This part carries the torque of a gear motor, 9 Nm at peak and in both directions, into the polypropylene centre of a mower's drive wheel, 40,000 times a year. Measured outward from the shoulder where the motor shaft steps down from 12 mm, the shaft is 10 mm across with one flat 4 mm from its axis for 18 mm and then ends in an M8 thread; the wheel's centre fills the stretch from 3 to 19 mm, its socket will be shaped to suit this part, and a 30 mm washer under a locknut closes the stack at 19 mm. It works in wet grass and soil, and the wheel must come off for service.

The steel shaft can drive through one small flat, but polypropylene cannot, so the hub turns the flat into a large hexagon. Both shapes run straight along the axis, which suits pressing from powder; milling flat and hexagon would cost more at 40,000 a year. Sintered stainless needs no plating.

- **Hexagon:** 22 mm across flats and 16 mm long, with 1.5 mm corner radii. Over its full length the plastic sees 9,000 / (6 x 0.5 x 5.5 x 16 x 3.7) = 9 MPa.
- **Flange:** 32 mm across and 3 mm thick, it stops the wheel on the inside.
- **Length:** 19 mm from shoulder to washer, so the nut's clamp runs through steel and not plastic.
- **Bore:** 10 mm with its flat. At 9 Nm the flat's edge sees about 9,000 / (0.5 x 3 x 18 x 2) = 167 MPa. The nut's clamp relieves this; it is to be tested.

The model, in build123d:

```python
"""Wheel hub. z runs outward along the axle; the shaft's shoulder lies at z = -4, the washer at z = 15."""

import math
from build123d import *

DRAFT = 1
HUB_BORE = 10
HUB_FLAT = 4
HUB_HEX = 22
HUB_Z = (-4, -1, 15)
CUT = Mode.SUBTRACT


def polar(radius, angle):
    return radius * math.cos(math.radians(angle)), radius * math.sin(math.radians(angle))


def ring_of(radius, count, start=0):
    return [polar(radius, start + 360 * k / count) for k in range(count)]


def outline(points, radius=0, grow=0, plane=Plane.XY):
    """A sketch of straights and corner radii, grown outward by grow. A point's third number is its own radius."""
    area = sum(a[0] * b[1] - a[1] * b[0] for a, b in zip(points, [*points[1:], points[0]]))
    points, ends = list(points if area > 0 else reversed(points)), []
    for before, point, after in zip([points[-1], *points], points, [*points[1:], points[0]]):
        here = Vector(point[:2])
        come, go = (here - Vector(before[:2])).normalized(), (Vector(after[:2]) - here).normalized()
        turn = math.atan2(come.cross(go).Z, come.dot(go))
        out = Vector(come.Y + go.Y, -come.X - go.X).normalized()
        here += out * grow / math.cos(turn / 2)
        r = point[2] if len(point) > 2 else radius
        if r and abs(turn) > 1e-3:
            r = max(r + grow * math.copysign(1, turn), 0.3)
            reach = r * math.tan(abs(turn) / 2)
            ends.append((here - come * reach, here - out * math.copysign(r / math.cos(turn / 2) - r, turn), here + go * reach))
        else:
            ends.append((here,))
    with BuildSketch() as sketch:
        with BuildLine():
            for corner, following in zip(ends, [*ends[1:], ends[0]]):
                if len(corner) == 3:
                    ThreePointArc(*corner)
                Line(corner[-1], following[0])
        make_face()
    return plane * sketch.face()


def peg(x, y, root, tip, d, draft=DRAFT, plane=Plane.XY):
    """A round post from root to tip, d across at its tip."""
    long = abs(tip - root)
    base = Plane(plane.from_local_coords((x, y, root)), plane.x_dir, plane.z_dir * math.copysign(1, tip - root))
    if not draft:
        return Solid.make_cylinder(d / 2, long, base)
    return Solid.make_cone(d / 2 + long * math.tan(math.radians(draft)), d / 2, long, base)


def hole(x, y, start, end, d, plane=Plane.XY):
    return peg(x, y, start, end, d, 0, plane)


def hub_bore():
    with BuildSketch() as bore:
        Circle(HUB_BORE / 2)
        with Locations((HUB_FLAT + 0.02 + 2, 0)):
            Rectangle(4, HUB_BORE, mode=CUT)
    return bore.face()


HUB_FLANGE = 32


def hub_hexagon(z):
    return outline(ring_of(HUB_HEX / math.sqrt(3), 6), 1.5, plane=Plane.XY.offset(z))


low, step, top = HUB_Z
with BuildPart() as hub:
    add(hole(0, 0, low, step, HUB_FLANGE))
    extrude(hub_hexagon(step), top - step)
    extrude(hub_bore(), top, both=True, mode=CUT)

result = hub.part
```
